An electric starter turns a diesel engine through a toothed ring on the flywheel. 3,000 rings are needed a year.

- The flywheel's seat is 296.09 mm in diameter and 12 mm long, up to a shoulder 326 mm across.
- That shoulder has three M6 threads at 156 mm radius, 120 degrees apart.
- The starter's pinion has 11 teeth, module 3, 20 degree pressure angle. Its axis is 184.5 mm from the flywheel's, and it slides into mesh toward the shoulder.
- The housing round the ring is 352 mm inside.
- The 2.5 kW starter cranks at about 200 rpm, which is 120 N m at the ring. The pinion strikes the teeth at every start.

The centre distance settles the teeth: 2 × 184.5 / 3 = 123, less the pinion's 11, leaves 112. The outside is then 342 mm, 5 mm clear of the housing all round.

The pinion's blows call for hard teeth on a tough body. I use C45: a forged ring, turned and hobbed, with only the teeth induction hardened. Cranking puts 120 / 0.168 = 714 N on the teeth, little for the 11 mm of full face that the chamfer below leaves.

The pinion comes in endwise, and would butt against square teeth and chip their edges. So on the face away from the shoulder, which it meets first, the tooth ends have a 1 mm, 45 degree chamfer along tips and flanks, cut before hardening. Of each 2.3 mm tooth crest, it leaves about 1 mm for the pinion to strike.

The bore is ground to 296 mm, 0.09 mm under the seat, so the ring grips when pressed on. A 1.5 mm chamfer on the leading edge starts it squarely.

Three 6.6 mm holes take screws into the flywheel's threads, a second hold if the press fit ever slackens. At 156 mm radius they leave nearly 5 mm of steel to both the bore and the tooth roots.

The model, in FreeCAD:

```python
"""Ring gear."""

from math import acos, cos, degrees, pi, radians, sin, tan

import FreeCAD as App
import Part
from FreeCAD import Vector

BACKLASH = 0.15


def polar(r, angle):
    return Vector(r * cos(radians(angle)), r * sin(radians(angle)), 0)


def teeth(module, count):
    """The outline of a 20 degree spur gear, with a tooth on the first axis."""
    pitch = module * count / 2
    base, tip, root = pitch * cos(radians(20)), pitch + module, pitch - 1.25 * module
    involute = lambda r: tan(acos(min(base / r, 1))) - acos(min(base / r, 1))
    half = lambda r: degrees((pi * module - 2 * BACKLASH) / 4 / pitch + involute(pitch) - involute(r))
    low = root + 0.38 * module
    foot = half(low) + degrees(0.3 * module / root)
    edges = []
    for n in range(count):
        a = 360 * n / count
        following = 360 * ((n + 1) % count) / count
        left = [polar(r, a - half(r)) for r in (low, pitch, tip)]
        right = [polar(r, a + half(r)) for r in (tip, pitch, low)]
        edges += [
            Part.makeLine(polar(root, a - foot), left[0]),
            Part.Arc(*left).toShape(),
            Part.makeLine(left[2], right[0]),
            Part.Arc(*right).toShape(),
            Part.makeLine(right[2], polar(root, a + foot)),
            Part.makeLine(polar(root, a + foot), polar(root, following - foot)),
        ]
    return Part.Wire(edges)


RING_MODULE = 3
RING_TEETH = 112
RING_SEAT = 296
RING_WIDTH = 12
RING_SCREWS = [polar(156, a) for a in (30, 150, 270)]
PITCH_R = RING_MODULE * RING_TEETH / 2
FLANK = degrees((pi * RING_MODULE - 2 * BACKLASH) / 4 / PITCH_R)  # from a tooth's middle
LEAD_IN = 1  # chamfer on the tooth ends at z = 0, where the pinion comes in


def bevels(r, turn, angle):
    """Wedges that chamfer the same edge of every tooth's end."""
    y = 1.2 * RING_MODULE
    corners = [
        Vector(-2 * LEAD_IN, y, -LEAD_IN),
        Vector(LEAD_IN, y, -LEAD_IN),
        Vector(LEAD_IN, y, 2 * LEAD_IN),
    ]
    wedge = (
        Part.Face(Part.makePolygon(corners + corners[:1]))
        .extrude(Vector(0, -2.4 * RING_MODULE, 0))
        .rotated(Vector(0, 0, 0), Vector(0, 0, 1), turn)
        .translated(Vector(r, 0, 0))
    )
    return [
        wedge.rotated(Vector(0, 0, 0), Vector(0, 0, 1), angle + 360 * n / RING_TEETH)
        for n in range(RING_TEETH)
    ]


gear = Part.Face(teeth(RING_MODULE, RING_TEETH)).extrude(Vector(0, 0, RING_WIDTH))
gear = gear.cut(Part.makeCylinder(RING_SEAT / 2, RING_WIDTH))
gear = gear.cut(
    Part.makeCone(RING_SEAT / 2, RING_SEAT / 2 + 1.5, 1.5, Vector(0, 0, RING_WIDTH - 1.5))
)
# tips, then the two flanks
for r, turn, angle in [(PITCH_R + RING_MODULE, 0, 0), (PITCH_R, 70, FLANK), (PITCH_R, -70, -FLANK)]:
    gear = gear.cut(bevels(r, turn, angle))

result = gear.cut([Part.makeCylinder(6.6 / 2, RING_WIDTH, p) for p in RING_SCREWS])
Part.show(result)
```
